Eight lines, a loose bundle up to 13 mm thick, enter a robot's turning forearm past the edge of a steel motor plate. The forearm turns ±270°, so the bundle twists and rubs there all day. Design the piece that keeps it off the plate's edge and off the motor.

Datum: the motor's axis on the plate's motor side. The motor's flange is 40 mm square and 5 mm thick. The plate is 3 mm thick and has two M3 threads at (30.5, ±14.5), on two horns that leave a way 22 mm wide between them open; its round end reaches in to x = 18.5. The forearm's axis, where the lines enter a 13 mm grommet, lies at x = 28. The lines weigh little and are greased. The piece goes in together with the motor. We build 1,500 arms a year.

What matters is a smooth, slippery edge all round the bundle, so this is a closed ring of acetal. It is turned from rod, which suits 1,500 a year without a mould.

The screws put its middle at x = 30.5, which is 2.5 mm beyond the forearm's axis. With an 18 mm bore its near side still lies 9 - 2.5 = 6.5 mm from that axis, the radius of the grommet, so the ring does not push the bundle aside. Both ends of the bore have 1 mm chamfers.

The outside is 38 mm, which leaves room for two 3.4 mm holes and the screw heads beside the bore. At 9 mm high it stands past the motor's 5 mm flange and covers that edge too. A full ring would run into the flange, so I mill a flat 10.3 mm from its middle. That clears the flange by 0.2 mm and leaves 1.3 mm of wall, 0.3 at the chamfered ends.

CAD program (build123d, mm):

```python
"""J4 cable guide.

The origin is the ring's middle on the plate's motor side, at (30.5, 0) from the motor's axis.
z points away from the plate, along the motor's case, and -x points to the motor's axis.
"""

from collections import namedtuple
from build123d import *

STOCK = 1.5  # sets only a default of Facing, which this part does not use
LEAD = 0.5  # lead-in chamfers
PITCH = {2: 0.4, 2.5: 0.45, 3: 0.5, 4: 0.7, 5: 0.8, 6: 1, 10: 1.5}
CLEAR = {2: 2.4, 2.5: 2.9, 3: 3.4, 4: 4.5, 5: 5.5, 6: 6.6, 10: 11}
Motor = namedtuple("Motor", "frame length flange pilot pcd thread shaft shaft_length key torque brake grams")
MOTORS = {400: Motor(60, 96, 6, 50, 70, 4, 14, 15.5, 5, 1.27, 1.3, 1500), 200: Motor(60, 88, 6, 50, 70, 4, 14, 14, 5, 0.64, 1.3, 1150),
          100: Motor(40, 92, 5, 30, 46, 3, 8, 11.5, 3, 0.32, 0.38, 620), 50: Motor(40, 70, 5, 30, 46, 3, 8, 14, 3, 0.16, 0.38, 470),
          30: Motor(26, 62, 3, 20, 31, 2, 8, 9, 0, 0.095, 0.1, 190)}
GUIDE_RING = (18, 38, 9)
GUIDE_X = 30.5
GUIDE_SCREWS = [(0, 14.5), (0, -14.5)]


def at(x=0, y=0, z=0, way="+Z", turn=0):
    """A frame whose z points the given way."""
    spin = {"+Z": (0, 0, 0), "-Z": (180, 0, 0), "+Y": (-90, 0, 0), "-Y": (90, 0, 0), "+X": (0, 90, 0), "-X": (0, -90, 0)}[way]
    return Location((x, y, z), spin) * Rot(0, 0, turn)


def up(z):
    return Pos(0, 0, z)


def slab(x=(-200, 200), y=(-200, 200), z=(-200, 500)):
    low = Vector(min(x), min(y), min(z))
    return Solid.make_box(*(Vector(max(x), max(y), max(z)) - low), Plane(low))


def outline(corners):
    """A sketch through corners: u, v, and a radius where the corner is round."""
    with BuildSketch() as sketch:
        with BuildLine():
            Polyline(*[c[:2] for c in corners], close=True)
        make_face()
        for u, v, r in (c for c in corners if len(c) == 3):
            fillet(sketch.vertices().sort_by_distance((u, v, 0))[0], r)
    return sketch.sketch.face()


def turned(profile):
    """A closed profile of (radius, z) revolved about z."""
    return Solid.revolve(Plane.XZ * outline(profile), 360, Axis.Z)


def stepped(start, *steps, inside=False, lead=LEAD):
    """The line of a turned face from z = start through steps of (diameter, z of its end), each outer edge chamfered."""
    way, line = -1 if inside else 1, []
    for k, (d, end) in enumerate(steps):
        drop = [way * (d - steps[n][0]) / 2 if 0 <= n < len(steps) else 2 * lead for n in (k - 1, k + 1)]
        a, b = (min(lead, h / 2) for h in drop)
        line += [(d / 2 - way * a, start), (d / 2, start + a)] if a > 0 else [(d / 2, start)]
        line += [(d / 2, end - b), (d / 2 - way * b, end)] if b > 0 else [(d / 2, end)]
        start = end
    return line


def lathe_body(outside, inside=None):
    return turned(outside + (inside[::-1] if inside else [(0, outside[-1][1]), (0, outside[0][1])]))


class Facing(namedtuple("Facing", "name frame w h above round_end", defaults=(STOCK + 0.5, False))):
    def solids(self):
        return [self.frame * slab((-self.w / 2, self.w / 2), (-self.h / 2, self.h / 2), (0, self.above))]


class Holes(namedtuple("Holes", "name frame points d depth kind through well", defaults=("drill", True, None))):
    """kind: drill, tap or ream. A blind one is drilled past its depth and ends in the drill's point; well is a counterbore."""

    @property
    def drill(self):
        return {"drill": self.d, "tap": self.d - PITCH.get(self.d, 0), "ream": round(self.d - 0.2, 1)}[self.kind]

    @property
    def drilled(self):
        return self.depth + (0 if self.through else {"drill": 0, "tap": 3 * PITCH.get(self.d, 0), "ream": 1}[self.kind])

    def solids(self):
        r, core = self.d / 2, self.drill / 2
        top = [(r, -self.well[1]), (self.well[0] / 2, -self.well[1]), (self.well[0] / 2, 0.5)] if self.well else [(r, 0.5)]
        if self.through:
            low = [(0, -self.depth - 0.3), (r, -self.depth - 0.3)]
        else:
            low = [(0, -self.drilled - 0.6 * core), (core, -self.drilled), *([(core, -self.depth), (r, -self.depth)] if core < r else [])]
        hole = turned([*low, *top, (0, 0.5)])
        return [self.frame * Pos(*p) * hole for p in self.points]


def machined(blank, cuts):
    with BuildPart() as part:
        add(blank)
        for cut in (c for c in cuts if not isinstance(c, Holes)):
            add(cut.solids(), mode=Mode.SUBTRACT)
        if holes := [s for c in cuts if isinstance(c, Holes) for s in c.solids()]:
            add(holes, mode=Mode.SUBTRACT)
    return part.part


GUIDE_PROFILE = (stepped(0, GUIDE_RING[1:]), stepped(0, GUIDE_RING[::2], inside=True, lead=1))
GUIDE_FLAT = Facing("flat for the motor's flange", at(MOTORS[100].frame / 2 + 0.2 - GUIDE_X, 0, GUIDE_RING[2] / 2, "-X", 90), GUIDE_RING[1], GUIDE_RING[2] + 2, 10)
GUIDE_HOLES = [Holes("fixing screws", up(GUIDE_RING[2]), GUIDE_SCREWS, CLEAR[3], GUIDE_RING[2])]
profile = GUIDE_PROFILE
cuts = [GUIDE_FLAT, *GUIDE_HOLES]

result = machined(lathe_body(*profile), cuts)
```
